Two of these carry the base plate of a pallet lift inside a welded conveyor frame. They bridge 910 mm between two cross members with level tops, the deeper of which is 70 mm high and the other 40 mm. The base plate rests on 10 mm pads, level with the members' tops, centred 550 mm from the deeper member. Sideways from the lift's centre, each bearer must fit between the cylinder, which reaches to 56 mm, and a guide rod that begins at 147 mm. If the lift jams, its cylinder presses down with 4700 N, shared by the pair. The yearly need is 60 pieces, for a dry hall.

A jam is the worst case: 2350 N on each bearer, 550 mm from one end and 360 mm from the other. The moment is 2350 x 550 x 360 / 910 = 511 N m.

I use S235 tube of 50 x 60 x 3 mm, sawn square to 910 mm and welded between the members. Its section modulus is about 10 000 mm³, so the stress is about 50 MPa. The sag is about 0.5 mm.

The 60 mm height plus the 10 mm pad equals the deeper member's 70 mm. The base plate therefore rests at the height of the members' tops, and the bearer is flush with the deeper member underneath, for welding on a flat table. The 40 mm member backs only the upper 30 mm of the bearer's end, so the weld there runs across the top and down both sides, about 90 mm in all. It carries 2350 x 550 / 910 = 1420 N, which is about 8 MPa on a 2 mm throat. The 50 mm width leaves clear space on both sides for the cylinder and the rods. The tube has no holes, because the pad carries the threads.

CAD program (FreeCAD, mm):

```python
"""Bearer. It runs along z from the deeper member, and y points up."""

import FreeCAD as App
import Part
from FreeCAD import Vector

LINE = dict(inner=1720)
MEMBER = dict(w=50, xs=(LINE["inner"], 2680, 2880))
BEARER = dict(w=50, h=60, wall=3)


def rounded_bar(w, h, radius, length):
    bar = Part.makeBox(w, h, length, Vector(-w / 2, -h / 2, 0))
    corners = [e for e in bar.Edges if abs(e.CenterOfMass.z - length / 2) < 1e-6]
    return bar.makeFillet(radius, corners)


def box_section(tube, length):
    w, h, wall = tube["w"], tube["h"], tube["wall"]
    outside = rounded_bar(w, h, 2 * wall, length)
    inside = rounded_bar(w - 2 * wall, h - 2 * wall, wall, length)
    return outside.cut(inside)


bearer = box_section(BEARER, MEMBER["xs"][1] - MEMBER["xs"][0] - MEMBER["w"])

result = bearer
Part.show(result)
```
